An arc chute's 14 steel plates must be held apart and insulated from each other by a cheek on either side. Heights start at the top face of the fixed contact on which the chute stands; y is measured from the middle of the pole. The plates are 1 mm thick at 2.5 mm pitch, the lowest with its underside at 3.5 mm. Each is 23 mm wide, with a side tab 8 mm long, from y = 36 to 44, that reaches 2.7 mm further out. The chamber's side walls are at least 14.5 mm from the pole's middle. A cross wall ends at y = 27.1 and the end wall stands at y = 48.6. From a height of 49 mm up, the cover's end wall comes in to y = 46.8, and its roof is at 74.5 mm. Each arc lasts a moment, at up to 10 kA, and its blast drives the chute toward the roof. Two cheeks serve each of four poles, so 16,000 are needed a year.

The cheek stands right beside the arc, so it is vulcanised fibre, which insulates, doesn't melt and gives off gas that helps to cool the arc. A flat 1 mm sheet is enough, and a hardened punch and die cuts outline and slots. A steel-rule die would be cheaper, but it can't hold the slots to the few hundredths that their grip needs, and its rules, about 0.7 mm thick, would stand only 0.3 mm apart across each 1 mm slot.

Fourteen slots, 1 mm high and 0.04 mm shorter than the 8 mm tabs, grip the plates and leave 1.5 mm of fibre between them. The tabs stand 1.7 mm out of the cheek and end just short of the chamber's wall, so the cheek can't slip off them.

Its lower edge rests on the fixed contact from y = 27.5 to 48.2, which fills the space between the two walls. Against the blast, a post 6.5 mm wide rises to 74 mm, half a millimetre under the roof, and so holds the whole chute down without a screw. The post's outer edge is set back to y = 46.5 because the cover's wall comes in there.

The model, in OpenSCAD:

```openscad
// Chute cheek. It stands on the fixed contact, and the cover's roof keeps it down against the arc's blast.
// The contact's top face, where the brief's heights start, is at z = 13 here; y runs from the pole's middle, x from the middle of the sheet.

$fn = 96;

// PLAY is left twice under the roof; each slot is shorter than its tab by TIGHT
PLAY = 0.25;
TIGHT = 0.04;
BREAKER_JOINT = 62;
CHAMBER_ROOF = 87.5;
LEAD_T = 3;
LINE_FLOOR = 10;
LOOP_FROM = 27.5;
LOOP_TO = 48;
LINE_TOP = LINE_FLOOR + LEAD_T;
ARC_PLATES = 14;
ARC_T = 1;
ARC_PITCH = 2.5;
ARC_FIRST = 16.5;
ARC_TAB = 8;
ARC_TAB_Y = 40;
ARC_LEVELS = [for (k = [0 : ARC_PLATES - 1]) ARC_FIRST + k * ARC_PITCH];
FIBRE_T = 1;
CHUTE_TOP = 53;

top = CHAMBER_ROOF - 2 * PLAY;
post = LOOP_TO - 1.5;
end = LOOP_TO + 0.2;

module cheek_profile() {
    difference() {
        polygon([
            [LOOP_FROM, LINE_TOP],
            [end, LINE_TOP],
            [end, CHUTE_TOP],
            [post, BREAKER_JOINT - 1],
            [post, top],
            [ARC_TAB_Y, top],
            [ARC_TAB_Y, BREAKER_JOINT],
            [LOOP_FROM, CHUTE_TOP]
        ]);
        for (z = ARC_LEVELS)
            translate([ARC_TAB_Y, z + ARC_T / 2])
                square([ARC_TAB - TIGHT, ARC_T], center = true);
    }
}

module cheek() {
    rotate([90, 0, 90])
        linear_extrude(height = FIBRE_T, center = true)
            cheek_profile();
}

cheek();
```
